We need the two fingers of a small robot's claw, which grips pieces up to 40 mm wide and weighing 0.1 kg. Take the guide link's M3 pivot screw as origin, with x toward the fingertip and y away from the opposite finger: the crank's M3 pivot screw is at (-20, 10), both links are 31 mm long and move in parallel, and beside the finger the claw's base comes as near as x = -24. The two fingers should meet when the middle line between them is at y = -7.9, the tips must end between x = 30 and 35, and a finger may press with 40 N when wide open; 2,000 fingers a year, used indoors.

Stacking two plates gives a 4 mm jaw from the same 2 mm 5052 sheet as a single one, laser cut with no bends. An M3 screw at x = 27 clamps the pair near the tip.

The plate runs from the crank's pivot past the guide's to a tip at x = 32. Both pivots are reamed to 3.05 mm and have eyes of 3.7 mm radius. Between guide pivot and jaw the finger is 5.5 mm high; with 40 N at the tip the pair sees 40 x 30 / (4 x 5.5² / 6) = 60 MPa, against a yield of 193.

The jaw is 9 mm long with 0.7 mm serrations. Play in the pivots lets a loaded finger splay, so its face toes in by 2.5 degrees; that angle is an estimate, to be tested. The middle teeth are 0.2 mm lower than the end ones, so a flat piece bears at both ends of the jaw and doesn't rock.

The model, in CadQuery:

```python
"""Finger plate. The left finger's way up; the origin is the guide link's pin."""

from math import radians, tan
import cadquery as cq

SHEET = 2
M3_HOLE = 3.2
CRANK_X = 25
CRANK_Y = 15
GUIDE_X = 45
GUIDE_Y = 5
PIVOT_HOLE = 3.05  # reamed close for the M3 pivot screws
JAW_IN = 2.5
EYE_R = 3.7
JAW_TOE, JAW_HOLLOW = 2.5, 0.2  # a jaw toes in by as much as it splays under load, and bears on its first and last tooth
TIP_SCREW = 27


def outline(*corners):
    """A plate through the corners (x, y), or (x, y, radius) where one is rounded."""
    plate = cq.Workplane("XY").polyline([c[:2] for c in corners]).close().extrude(SHEET)
    for x, y, *r in corners:
        if r:
            corner = cq.selectors.NearestToPointSelector((x, y, SHEET / 2))
            plate = plate.edges("|Z").edges(corner).fillet(r[0])
    return plate


heel, jaw = (CRANK_X - GUIDE_X, CRANK_Y - GUIDE_Y), -GUIDE_Y - JAW_IN
grip = [(23 + 1.5 * k, jaw - 1.5 * k * tan(radians(JAW_TOE)) + 0.7 * (k % 2) + JAW_HOLLOW * (0 < k < 6)) for k in range(7)]
eyes = cq.Workplane("XY").pushPoints([heel, (0, 0)]).circle(EYE_R).extrude(SHEET)
finger = (
    outline((heel[0] - 1.6, heel[1] - 3.2), (-1.6, -3.2), (2, -1), (19, -1, 1), *grip, (32, 4.5, 6), (1.5, 4.5, 12), (heel[0] + 1.6, heel[1] + 3.2))
    .union(eyes)
    .pushPoints([heel, (0, 0)])
    .circle(PIVOT_HOLE / 2)
    .cutThruAll()
    .pushPoints([(TIP_SCREW, 0)])
    .circle(M3_HOLE / 2)
    .cutThruAll()
)

result = finger
```
